- Upright in an instrument bench, to which 19-inch panels are screwed. One stands at each side of a bay, at front and rear.
- Datum: the bay's centreline. The side face of a painted mild steel post lies 245 mm from it and carries the rail. The bay is 580 mm high.
- EIA-310: the hole line is 232.55 mm from the centreline, and nothing may stand inside 225 mm. Each 44.45 mm unit has holes at 6.35, 22.225 and 38.1 mm. 13 units are wanted.
- Panels lie against the front and are held by M5 screws.
- Worst load: a tray with two instruments, 9 kg, its centre of mass 180 mm behind the front. It hangs only by two screws on each side, 44.45 mm apart in height.
- Dry indoor use.
- 800 a year, for left and right sides alike.

The post's face and the 450 mm opening leave 245 − 225 = 20 mm, which is the leg of a standard angle. I use sharp-cornered 20 × 20 × 5 mm steel angle, sawn to 13 × 44.45 = 577.85 mm, so it slips into the 580 mm bay. Mild steel welds to the post and is coated with it; the threads are plugged meanwhile, to keep the paint out.

The 5 mm leg takes the threads directly: about six turns of M5, with no cage nuts. All 39 holes are tapped in a jig, 12.45 mm from the heel.

The loaded tray pulls with 9 × 9.81 × 180 / 44.45 = 358 N on its lower two screws, so 179 N each. At 7.45 mm from the other leg, and spread over 20 mm of length, that bends the leg with 179 × 7.45 / 83 = 16 MPa.

The hole pattern is symmetrical about mid-length. Turned end for end, the same rail fits the other side of the bay.

The model, in CadQuery:

```python
"""Rack rail. Angle with the universal hole pattern of EIA-310, tapped M5.

The origin is the heel at mid-length: x runs from the post's face toward the bay's centreline, y from the front into the bench, z up.
"""

import cadquery as cq


def span(size, middle=0):
    return (middle - size / 2, middle + size / 2)


BAY_W = 490
U = 44.45
RACK_HOLES = span(465.1)
RACK_US = 13
U_HOLES = (6.35, 22.225, 38.1)
RACK_ANGLE = 20
RACK_T = 5

length = RACK_US * U
rail = (
    cq.Workplane("XY", origin=(0, 0, -length / 2))
    .polyline([(0, 0), (RACK_ANGLE, 0), (RACK_ANGLE, RACK_T), (RACK_T, RACK_T), (RACK_T, RACK_ANGLE), (0, RACK_ANGLE)])
    .close()
    .extrude(length)
)
holes = (
    cq.Workplane("XZ")
    .pushPoints([(BAY_W / 2 + RACK_HOLES[0], n * U + z - length / 2) for n in range(RACK_US) for z in U_HOLES])
    .circle(5 / 2)
    .extrude(-RACK_T)
)

result = rail.cut(holes)
```
